Four quadcopter arms, each 18 mm wide at its root, meet under the main plate at 38.5° to the aircraft's cross axis. Something must clamp them from below. M3 button screws with heads 5.7 mm wide and 1.65 mm high pass upward on a 30.5 mm square round the middle, and at (±38.3, ±30.5) mm. When a motor pulls up with 40 N, its arm's inner end presses down with 238 N at the inner screw. A radio housing with a flat lid hangs 5.5 mm below the arms, and the clamp and its screw heads share that gap. It works outdoors; 200 are needed a year.

Height is the tight limit here. A sheet 2.28 mm thick and the 1.65 mm screw heads leave 5.5 - 2.28 - 1.65 = 1.57 mm above the housing's lid.

The inner screw's head spreads 238 N over the ring between 3.4 and 5.7 mm, 16.4 mm², which is about 15 MPa. 7075-T6 carries that easily. The plate is routed and anodised.

In plan it is a cross. An ear that narrows from about 24 mm to 18 mm, the width of the root, follows each arm out to 56 mm from the middle and leaves 5.3 mm of metal beyond the outer hole. Between the ears the edge is cut back to 27 mm at the sides and 28 mm at front and rear, where no arm needs support. All eight holes are 3.4 mm clearance holes, since the screws find their threads above the arms. The plate is the same either way up.

The model, in build123d:

```python
"""Bottom plate."""

import math
from build123d import *

TRACK, WHEELBASE = 334, 266  # between motors, across and along
ARM_ANGLE = math.degrees(math.atan2(WHEELBASE, TRACK))
CORNERS = [(-1, -1), (1, -1), (1, 1), (-1, 1)]  # rotors 1 to 4; 1 and 3 turn clockwise
M3_CLEAR = 3.4
STACK_PITCH = 30.5  # standard controller stack pattern
BOTTOM_T = MIDDLE_T = TOP_T = 2.28
CLAMP_R = 49  # outer clamp screw, along the arm


def square(pitch, x=0, y=0):
    return [(x + a * pitch / 2, y + b * pitch / 2) for a, b in CORNERS]


def spun(u, v, angle):
    c, s = math.cos(math.radians(angle)), math.sin(math.radians(angle))
    return u * c - v * s, u * s + v * c


STACK_HOLES = square(STACK_PITCH)
CLAMP_AT = spun(CLAMP_R, 0, ARM_ANGLE)
CLAMP_HOLES = [(a * CLAMP_AT[0], b * CLAMP_AT[1]) for a, b in CORNERS]


def outline(corners, plane=Plane.XY):
    """A closed outline through corners (x, y) or (x, y, radius)."""
    radii = [c[2] if len(c) > 2 else 0 for c in corners]
    with BuildSketch(plane) as sketch:
        with BuildLine():
            if any(radii):
                FilletPolyline(*[c[:2] for c in corners], radius=radii, close=True)
            else:
                Polyline(*corners, close=True)
        make_face()
    return sketch.sketch


def both_sides(half):
    """The corners of the right half, followed by their mirror images."""
    return half + [(-c[0], *c[1:]) for c in reversed(half)]


def through(points, d):
    """Holes right through the piece in hand."""
    with Locations(*points):
        Cylinder(d / 2, 200, mode=Mode.SUBTRACT)


def clamp_ear():
    """Corners of the plate's ear under the nose right arm, anticlockwise."""
    return [(*spun(CLAMP_R + 7, v, ARM_ANGLE), 6) for v in (-9, 9)]


quarter = [(27, 9, 8), *clamp_ear(), (12, 28, 8)]
with BuildPart() as plate:
    extrude(outline(both_sides([(x, -y, r) for x, y, r in quarter[::-1]] + quarter)), BOTTOM_T, dir=(0, 0, 1))
    through(STACK_HOLES + CLAMP_HOLES, M3_CLEAR)

result = plate.part
```
